This part holds a drone's leg under its lower plate. The leg must come off by hand for transport and go back without play.

- Datum: where the strut's axis meets the plate's underside; x points outboard. The strut leans 17 degrees outboard on its way down.
- The plate has four 3.2 mm holes at x = -12 and 14 mm, y = ±14 mm.
- It also has a 4 mm drain at x = -16.5 mm, y = 0, which must stay open.
- The strut is a 25 mm laminate tube with a 1 mm wall. Its end stops 11 mm from the datum along the axis.
- A 5 mm ball-lock pin with a 30 mm grip crosses the strut in the plane of its lean, 12 mm from that end.
- A 10 mm rail runs fore and aft at x = -5 mm, 61 mm below the plate.
- Landing pushes the foot up with 67 N, 90 mm outboard of the datum.
- Wet, gritty use. 80 a year.

A pin alone would let the strut rattle, so the bracket also pinches it. It is milled from 6061-T6: profiled and bored along the strut, slit, then faced at 17 degrees for the plate.

The socket is 25.1 mm wide and 35 mm deep. A 22 mm bore runs on through the head and leaves a ledge for the strut's end. The collar is 30 mm across, to suit the pin's grip, and has a 5.1 mm cross hole 23 mm from its mouth. Two ears beside a 1.5 mm slit take an M4 thumb screw. At 46 mm long, the collar ends above the rail.

The head is 38 mm wide, so it bears about 20 mm outboard of the datum. Landing pulls on the inboard screws with 67 x 70 / 32 = 147 N, or 73 N each, which M3 screws 6 mm deep in 7 mm threads hold easily.

The head's face reaches x = -19.9 mm, 1.4 mm past the drain's far edge, so a plain face would shut the drain. A groove 5 mm wide and 3 mm deep therefore runs along y = 0, from x = -14 mm out through the inboard edge. Its round end clears the drain by 0.5 mm all round, and stops 2.5 mm short of the bore, so that the water is led outside and not into the strut.

The model, in OpenSCAD:

```openscad
// Leg bracket. The origin is the datum, but z runs up along the strut's axis, so the plate's face is tilted.

$fn = 96;
eps = 0.01;

M4_CLEAR = 4.3;
PITCH = 0.5;  // M3
TAP_DEPTH = 7;  // M3 in aluminium
LEAD_IN = 0.5;
CLAMP_PLAY = 0.1;
TUBE_D = 25;
SPLAY = 17;
BRACKET_L = 46;
BRACKET_SEAT = 11;
BRACKET_HEAD = 15;
BRACKET_D = 30;
BRACKET_HEAD_SIZE = [38, 36];
BRACKET_HEAD_R = 4;
BRACKET_BORE = 22;
BRACKET_SCREWS = [for (x = [-12, 14], y = [-14, 14]) [x, y]];
EAR_W = 12;
EAR_Y = 24.5;
EAR_R = 4.5;
PINCH_Y = 20.5;
PINCH_Z = 8;
PINCH_D = 4;
LEG_PIN_HOLE = 5.1;
LEG_PIN_Z = 23;
SLIT_W = 1.5;  // the slit runs out on the saw's radius
SLIT_SAW_D = 40;
SLIT_SAW_Y = 31;
SLIT_RUN = 15;
DRAIN_X = -16.5;  // the plate's drain, and the groove that keeps it open
DRAIN_GROOVE_W = 5;
DRAIN_GROOVE = 3;

// A blind hole that ends in the point of a 140 degree drill.
module drilled(d, depth) {
    translate([0, 0, -depth]) {
        cylinder(h = depth + eps, d = d);
        mirror([0, 0, 1]) cylinder(h = d / 2 * tan(20), d1 = d, d2 = 0);
    }
}

// A blind thread, drilled three pitches deeper.
module tapped(d, depth, pitch) {
    drilled(d - pitch, depth + 3 * pitch);
    translate([0, 0, -depth]) cylinder(h = depth + eps, d = d);
}

module lead_in(d, size = LEAD_IN) {
    translate([0, 0, -eps])
        cylinder(h = size + eps, r1 = d / 2 + size + eps, r2 = d / 2);
}

// The face on the lower plate; the origin is where the strut's axis meets it.
module bracket_top() {
    rotate([0, SPLAY, 0]) children();
}

// Across the strut: the head under the plate.
module head() {
    x = BRACKET_HEAD_SIZE[0] / 2;
    y = BRACKET_HEAD_SIZE[1] / 2;
    ear = EAR_W / 2 + 1;
    offset(r = BRACKET_HEAD_R) offset(delta = -BRACKET_HEAD_R)
        polygon([[x, -y], [x, y], [ear, EAR_Y], [-ear, EAR_Y], [-x, y], [-x, -y]]);
}

// Across the strut: the collar with its ears.
module collar() {
    offset(r = -EAR_R) offset(delta = EAR_R) {
        circle(d = BRACKET_D);
        offset(r = 1) offset(delta = -1)
            translate([-EAR_W / 2, 0]) square([EAR_W, EAR_Y]);
    }
}

module leg_bracket() {
    difference() {
        union() {
            translate([0, 0, -BRACKET_HEAD]) linear_extrude(2 * BRACKET_HEAD) head();
            translate([0, 0, -BRACKET_L]) linear_extrude(BRACKET_L + BRACKET_HEAD) collar();
        }
        bracket_top()
            translate([-BRACKET_L, -BRACKET_L, 0]) cube([2 * BRACKET_L, 2 * BRACKET_L, BRACKET_L]);

        translate([0, 0, -BRACKET_L]) {
            translate([0, 0, -eps])
                cylinder(h = BRACKET_L - BRACKET_SEAT + eps, d = TUBE_D + CLAMP_PLAY);
            lead_in(TUBE_D + CLAMP_PLAY);
            translate([0, 0, -1]) cylinder(h = 2 * BRACKET_L, d = BRACKET_BORE);
        }

        rotate([90, 0, 90]) linear_extrude(SLIT_W, center = true)
            hull() for (run = [-SLIT_RUN, SLIT_RUN])
                translate([SLIT_SAW_Y, run - BRACKET_L]) circle(d = SLIT_SAW_D, $fn = 192);

        translate([0, PINCH_Y, PINCH_Z - BRACKET_L]) {
            rotate([0, 90, 0]) cylinder(h = EAR_Y, d = M4_CLEAR);
            rotate([0, -90, 0]) cylinder(h = EAR_Y, d = PINCH_D);
        }
        translate([-BRACKET_D, 0, LEG_PIN_Z - BRACKET_L])
            rotate([0, 90, 0]) cylinder(h = 2 * BRACKET_D, d = LEG_PIN_HOLE);

        bracket_top() {
            for (at = BRACKET_SCREWS)
                translate(concat(at, 0)) tapped(3, TAP_DEPTH, PITCH);
            // from the drain out through the inboard edge
            linear_extrude(2 * DRAIN_GROOVE, center = true)
                hull() for (x = [DRAIN_X - 2 * DRAIN_GROOVE_W, DRAIN_X])
                    translate([x, 0]) circle(d = DRAIN_GROOVE_W);
        }
    }
}

leg_bracket();
```
